This part closes the motor end of a robot's joint drive and carries the electronics. Positions count from the housing's rear face, plus into the motor; angles run round the axis.

- Housing: 107 mm outside, 95 mm bore with a 0.4 mm lead-in. On a 50.5 mm radius it has six M2.5 threads from 30° for the cover's screws, and three M2 from 0°.
- Bearing 17 x 26 x 5 at +1.5 to +6.5; its outer ring slides, pushed by a 1 mm wave spring of 40 N.
- Windings, 75 to 90 mm across, reach -1.8; the stator's core, 95 mm across, ends at +1.2. Spinning magnets, 66 to 74 mm, end at +1.2, and the cup that carries them spins from +7 on.
- Encoder rings, 36 mm across, spin between -1.1 and -4. An 18.4 mm sleeve runs from them to +1.2, inside the spring.
- Circuit board, 88 mm, front face at -5.4 exactly. M2.5 screws at ±90° on a 22.5 mm radius, a 2 mm dowel 6 mm beside each, toward 180°. It sheds heat through a 0.5 mm soft pad.
- Motor lead, 5 mm, at 0°, radius 39.
- Rear cover: 94 mm bore.
- A cable groove, 11 x 3.4, runs along the drive at 180°.
- 450 a year.

Bearing seat, spigot and board seat must run true to each other, so the shield is turned from 6061, which also draws heat from the board. Holes, groove and the board's bosses are milled.

A 94.95 mm spigot, 0.8 mm high, centres it in the housing. It stays that low to keep 0.4 mm from the stator's core, whose length scatters. Its chamfer is only 0.1 mm: one of 0.3 mm and the housing's 0.4 mm lead-in would leave just 0.1 mm of height that bears, and this one leaves 0.3 mm. The housing's designer is asked to bring the lead-in down to 0.2 mm, which makes it 0.5 mm. A 2 mm flange lies under the cover's screws. Three countersunk M2 screws hold it against the spring until the cover is on.

The bearing slides in a 26.03 mm bore inside a slim boss. A 1 mm ledge behind it takes the spring's 40 N. Behind the ledge a 38 mm pocket clears the encoder rings by 1 mm round their rim and 0.6 mm in front.

A ring-shaped recess reaches -2.6 mm for the windings, 0.8 mm beyond them, and a shallower step leaves the magnets 1 mm of air.

The board stops on two bosses, 0.4 mm high. They fix its distance from the encoder rings and squeeze the 0.5 mm pad by a fifth, so that it touches everywhere.

The part in CadQuery (millimetres):

```python
"""Large end shield.

z = 0 is the drive's output face: the housing's rear face lies at z = -61, and +z points into the motor. Angles run from +x.
"""

import cadquery as cq

CLEARANCE = {2: 2.4, 2.5: 2.9}
SUNK_HEAD = 2.24  # ISO 10642: head over thread diameter
PLAY = 0.05  # comes off a spigot's diameter
COVER_PLAY = 0.2  # comes off a spigot that only carries a cover
BOND_GAP = 0.03
LEAD_IN = 0.4
NECK = 8
REAR = 13
SHIELD_SPIGOT = 0.8  # ends 0.4 short of the stator's core; its chamfer is small, to leave height that centres
SHIELD_FLANGE = 2
SHIELD_LAND = 3
OUTPUT_PLATE = 3.5
OUTPUT_SPIGOT = 1.5
CAGE = 1.2
CAGE_GAP = 0.3
ROW_GAP = 0.4
WINDING_GAP, STATOR_SHOULDER = 0.8, 2  # air round the end turns; the ledge that the stack stops on
CUP_RIM, CUP_COLLAR, CUP_GAP = 1.5, 0.8, 1  # the magnet ring's seat; gap: the air at both ends
SPRING_FITTED = 1
ENCODER_THICKNESS, ENCODER_TRACK, ENCODER_BETWEEN = 1.5, 4.5, 2
ENCODER_GAP, ENCODER_ROOM, ENCODER_HUB, ENCODER_HEAD = 0.5, 0.6, 0.8, 0.9
# the board lies on two bosses, which leave the pad squeezed by a fifth
SEAT_R, SEAT_BOSS, SEAT_HEIGHT, SEAT_DOWEL, SEAT_DOWEL_X = 22.5, 6, 0.4, 2, -6
GROOVE_WIDTH, GROOVE_DEPTH = 11, 3.4  # along the drive's outside, for a flat cable

# The large drive
od, length = 107, 74
bearing_width = 8
faces = (6.5, 7.1)
rotor_bearing = (17, 26, 5)
rotor = (74, 66)
stack, turns = 18, 3
tube, board, lead = 13, 88, 6
rear_screws = 6

gear_top = -NECK - bearing_width
flange_back = gear_top + OUTPUT_SPIGOT
planet_top = flange_back - OUTPUT_PLATE - CAGE_GAP - CAGE
planet_bottom = planet_top - sum(faces) - ROW_GAP
web_top = round(planet_bottom - CAGE - CAGE_GAP, 2)
web_bottom = web_top - rotor_bearing[2] - 1
stack_top = web_bottom - CUP_COLLAR
stack_bottom = stack_top - stack
end = REAR - length
spring_seat = end + 0.5
rear_bearing = spring_seat + SPRING_FITTED
rear_shoulder = rear_bearing + rotor_bearing[2]
pad_top = end - SHIELD_FLANGE - SHIELD_LAND
board_top = pad_top - SEAT_HEIGHT
track_face = board_top + ENCODER_HEAD + ENCODER_GAP
tail = track_face + ENCODER_THICKNESS + ENCODER_ROOM
output_track = tube / 2 + 0.5 + ENCODER_TRACK / 2
rotor_track = output_track + ENCODER_TRACK + ENCODER_BETWEEN
pocket = 2 * rotor_track + ENCODER_TRACK + 2
stator_od, cover_bore, rear_r = od - 12, od - 13, od / 2 - 3
lead_r = (board - lead) / 2 - 2

bearing = (rotor_bearing[1] + BOND_GAP) / 2
spigot = (stator_od - PLAY) / 2
land = (cover_bore - COVER_PLAY) / 2
back = end - SHIELD_FLANGE
boss, roof = rear_shoulder - 0.3, tail + ENCODER_HUB + ENCODER_ROOM
spigot_top = end + SHIELD_SPIGOT

# The ring-shaped recess for the end turns, with a shallower step for the rotor
room_outer, room_inner = stator_od / 2 - STATOR_SHOULDER, rotor[0] / 2
room_floor = stack_bottom - turns - WINDING_GAP
cup_bore = rotor[1] / 2 - CUP_RIM
cup_floor = stack_bottom - CUP_GAP

# Half section (r, z)
section = [
    (bearing, boss - 0.3),
    (bearing + 0.3, boss),
    (bearing + 1.7, boss),
    (bearing + 1.7, spigot_top),
    (cup_bore, spigot_top),
    (cup_bore, cup_floor),
    (room_inner, cup_floor),
    (room_inner, room_floor),
    (room_outer, room_floor),
    (room_outer, spigot_top),
    (spigot - 0.1, spigot_top),
    (spigot, spigot_top - 0.1),
    (spigot, end),
    (od / 2, end),
    (od / 2, back),
    (land, back),
    (land, pad_top + LEAD_IN),
    (land - LEAD_IN, pad_top),
    (pocket / 2, pad_top),
    (pocket / 2, roof),
    (bearing - 2, roof),
    (bearing - 2, spring_seat),
    (bearing, spring_seat),
]
board_screws = [(0, SEAT_R), (0, -SEAT_R)]
board_dowels = [(SEAT_DOWEL_X, y) for _, y in board_screws]

part = cq.Workplane("XZ").polyline(section).close().revolve(360, (0, 0, 0), (0, 1, 0))

bosses = (
    cq.Workplane("XY", origin=(0, 0, board_top))
    .pushPoints(board_screws)
    .circle(SEAT_BOSS / 2)
    .extrude(SEAT_HEIGHT)
)
lead_groove = (
    cq.Workplane("XY")
    .box(od, GROOVE_WIDTH, length, centered=(False, True, False))
    .translate((GROOVE_DEPTH - 1.5 * od, 0, -length))
)
part = part.union(bosses).cut(lead_groove)

# Screws through the flange
flange_plane = cq.Plane(origin=(0, 0, back), xDir=(1, 0, 0), normal=(0, 0, -1))
part = (
    part.copyWorkplane(cq.Workplane(flange_plane))
    .polarArray(rear_r, 180 / rear_screws, 360, rear_screws)
    .hole(CLEARANCE[2.5])
    # They hold the end shield against the wave spring until the cover's screws are in.
    .polarArray(rear_r, 0, 360, 3)
    .cskHole(CLEARANCE[2], SUNK_HEAD * 2, 90)
)

board_plane = cq.Plane(origin=(0, 0, board_top), xDir=(1, 0, 0), normal=(0, 0, -1))
part = (
    part.copyWorkplane(cq.Workplane(board_plane))
    .pushPoints(board_screws)
    .hole(2.5)  # tapped through
    .pushPoints(board_dowels)
    .hole(SEAT_DOWEL)
    .pushPoints([(lead_r, 0)])
    .hole(lead)  # phase leads
)

result = part
```
